The lower arm of a welding robot is a hollow casting with the wiring harness inside. This cover closes its openings above the shoulder axis.

From the shoulder axis, with heights up the arm:
- Openings: one round, 53 mm radius, on the axis; two of 68 × 110 mm, centred at 170 and 320 mm.
- M4 threads at ±56.4 across, 20.5 up, and at ±44 across, 90, 245 and 390 up.
- Flat face available: 67 mm radius round the axis, at least 67 mm to each side from there to 100 mm up, 115 mm wide above that, ending at 430 mm.
- A 24 mm cable guard enters on the axis, in a slit grommet made for a 30 mm hole.
- A separate plate closes the round opening below the axis.
- The cover must come off with the harness in place. It keeps out spatter and dust and carries no load.
- 300 a year.

With no load to carry, a flat 2 mm sheet of 5052 aluminium is enough. It is laser-cut, which needs no tool, and painted.

The lower edge stops 0.2 mm above the shoulder axis and has half of the 30 mm grommet hole cut into it. That lets the cover lift away sideways while the cable guard stays where it is.

The outline follows the openings. It has a 66 mm radius round the shoulder, then narrows through 200 mm concave curves to a strip 104 mm wide that ends 405 mm up with 20 mm corners. The strip overlaps the 68 mm windows by 18 mm on each side, enough for the screws at ±44 to sit in solid sheet, and it stays inside the flat face all round. Eight 4.5 mm holes take the M4 screws.

CAD program (CadQuery, mm):

```python
"""Arm cover."""

import math
import cadquery as cq

SHEET = 2
CLEARANCE = {4: 4.5}


def polar(radius, angle, centre=(0, 0)):
    return centre[0] + radius * math.cos(math.radians(angle)), centre[1] + radius * math.sin(math.radians(angle))


ARM_COVER = [(0, 0, 66), (252, 110, 200), (32, 385, 20)]  # hub, waist and tip circles (x, y, r) of the right half
COVER_SEAM = 0.4
GROMMET_HOLE = 30
ARM_LID_BOLTS = [polar(60, a) for a in (20, 160)] + [(s * 44, z) for s in (-1, 1) for z in (90, 245, 390)]

(_, _, hub_r), (waist_x, waist_y, waist_r), (tip_x, tip_y, tip_r) = ARM_COVER
waist, tip = (waist_x, waist_y), (tip_x, tip_y)
seam = COVER_SEAM / 2

# direction of the normal to the line that touches both the hub and the waist circle
lean = math.degrees(math.atan2(waist_y, waist_x) - math.acos((hub_r + waist_r) / math.hypot(waist_x, waist_y)))

result = (
    cq.Workplane("XY")
    .moveTo(0, seam)
    .lineTo(math.sqrt(hub_r**2 - seam**2), seam)
    .threePointArc(polar(hub_r, lean / 2), polar(hub_r, lean))
    .lineTo(*polar(waist_r, 180 + lean, waist))
    .threePointArc(polar(waist_r, 180 + lean / 2, waist), (waist_x - waist_r, waist_y))
    .lineTo(tip_x + tip_r, tip_y)
    .threePointArc(polar(tip_r, 45, tip), (tip_x, tip_y + tip_r))
    .lineTo(0, tip_y + tip_r)
    .mirrorY()
    .extrude(SHEET)
    .pushPoints([(0, 0)])
    .circle(GROMMET_HOLE / 2)
    .cutThruAll()
    .pushPoints(ARM_LID_BOLTS)
    .circle(CLEARANCE[4] / 2)
    .cutThruAll()
)
```
